Please design the mount for two gear motors inside a sealed, dry wrist housing of 88 mm bore. Its centre is the origin.

The motors are 32 mm in diameter, with axes at x = 16 and x = -21.5 on y = 0. Each has a 15.95 mm centring boss, 2 mm high, and four M3 threads on a 26 mm circle at 45 degrees. They stand behind the mount. In front, four posts at (-16, ±32) and (10, ±35) tie it to the housing's front cap. Each post ends in a pilot of 6.98 mm diameter, 2.5 mm long, and an M4 screw runs through it from the motor side.

One motor drives a gear whose centre distance depends on this part and on a bearing in the front cap, which carries the far end of the pinion. The motor's peak reaction is 7.5 N m, with about 200 N sideways; the bearing takes the rest of the tooth load. Screw heads must not stand up in front, where gears turn. We need 20 a year.

This part is a locating plate first and a bracket second: its holes keep the motor's end of the pinion at the gear's centre distance, and the front cap's bearing keeps the other end there. I mill it from 6061-T6 and bore the motor seats and post pilots in one clamping. The space is dry, so it stays uncoated.

The disc is 86 mm across, which leaves 1 mm all round in the housing. Two 16 mm bores, 37.5 mm apart, centre the motors with 0.05 mm of play. The post pilots enter 7 mm seats, so the M4 screws only clamp and their 4.5 mm holes can be loose.

Five millimetres of thickness is enough for a pilot seat 3.2 mm deep with 1.8 mm left under the screw's washer. It also sinks the M3 countersunk heads flush with the front, clear of the gears.

The seat nearest the rim keeps about 3 mm of metal outside it.

The part in CadQuery (millimetres):

```python
"""Motor plate."""

import math
import cadquery as cq

OUTPUT_UP = 16
WRIST_POSTS = [(x, s * y) for x, y in ((-16, 32), (10, 35)) for s in (-1, 1)]
POST_PILOT = (7, 2.5)
MOTOR_PLATE = (86, 128, 5)
GEARMOTOR_PCD = 26
MODULE = 1
WHEEL_TEETH = 50
PINION_TEETH = 25
ROLL_MOTOR = OUTPUT_UP - MODULE * (WHEEL_TEETH + PINION_TEETH) / 2
CLEARANCE = {2.5: 2.9, 3: 3.4, 4: 4.5, 5: 5.5, 6: 6.6, 8: 9, 10: 11, 12: 13}


def polar(r, angle):
    return r * math.cos(math.radians(angle)), r * math.sin(math.radians(angle))


GEARMOTOR_POINTS = [(x + a, b) for x in (OUTPUT_UP, ROLL_MOTOR) for a, b in (polar(GEARMOTOR_PCD / 2, 45 + 90 * k) for k in range(4))]

d, _, t = MOTOR_PLATE
plate = (
    cq.Workplane("XY")
    .circle(d / 2)
    .extrude(t)
    .faces(">Z")
    .workplane(origin=(0, 0, t))
    .tag("top")
    .pushPoints([(x, 0) for x in (OUTPUT_UP, ROLL_MOTOR)])
    .hole(16)
    # Clearance holes for ISO 10642 heads.
    .workplaneFromTagged("top")
    .pushPoints(GEARMOTOR_POINTS)
    .cskHole(CLEARANCE[3], 2 * 1.12 * 3, 90)
    .workplaneFromTagged("top")
    .pushPoints(WRIST_POSTS)
    .cboreHole(CLEARANCE[4], POST_PILOT[0], POST_PILOT[1] + 0.7)
)

# Holes with a chamfer at the mouth.
plate = (
    plate.faces(">Z")
    .edges(cq.selectors.RadiusNthSelector(1))
    .chamfer(0.3)
)

result = plate
```
